This part spreads the heat of a self-adhesive 200 W mains mat, 540 x 220 mm, into gas at about 40 °C that flows down a duct past both its faces at about 0.45 m/s, and it may reach 80 °C, where the mat's thermostat switches off. From the mat's centre, four insulated supports with M4 screws stand at ±305 mm across and ±110 mm up, and the earth lead ends at an M4 stud that must stay clear of the mat near the top. It has to pass through a 690 x 300 mm opening for service; the yearly need is 100.

Spreading heat over a large area calls for aluminium, and a flat laser-cut sheet is enough. At 680 x 290 mm it goes through the service opening with 5 mm a side. Both faces together give 0.39 m², so the full 200 W would be about 510 W/m², which over 40 K asks for 13 W/m²K. Gas this slow takes up only about 5 W/m²K, or 0.39 x 5 x 40 = 78 W, and the mat's silicone face radiates about 0.12 x 7 x 40 = 34 W. At 80 °C the plate therefore passes on about 110 W, not 200 W, and the thermostat switches the mat on and off. Such a thermostat closes again only some 15 K cooler, so on average the plate is about 32 K warmer than the gas and passes on 110 x 32 / 40 = 88 W. The heat balance may count on 88 W; if more is needed steadily, the plate must get fins before it is made. At 2 mm thick it weighs 1.1 kg.

The support holes are 5.5 mm for M4 screws. From 20 to 80 °C the 610 mm between them grows by 610 x 60 x 0.000024 = 0.9 mm, or 0.45 mm at each end, and each screw has 0.75 mm of room all round. The plate can therefore grow without pushing on its supports.

The earth stud sits 126 mm above the centre and 120 mm to one side, 16 mm beyond the mat's edge. Bare 5052 withstands the moist gas.

The model, in CadQuery:

```python
"""Heater plate. x runs across and y up; the mat's centre lies at (0, 262)."""

import cadquery as cq

SIDES = -1, 1
M4 = 4
BAFFLE_Z = 262
HEATER = (680, 290)
PLATE_EARTH = (-120, 388)
HEATER_POSTS = [(s * 305, BAFFLE_Z + t * 110) for s in SIDES for t in SIDES]
SHEET = 2

result = (
    cq.Workplane("XY")
    .center(0, BAFFLE_Z)
    .rect(*HEATER)
    .extrude(SHEET)
    .edges("|Z")
    .fillet(5)
    .cut(cq.Workplane("XY").pushPoints(HEATER_POSTS).circle(5.5 / 2).extrude(SHEET))
    .cut(cq.Workplane("XY").pushPoints([PLATE_EARTH]).circle(M4 / 2).extrude(SHEET))
)
```
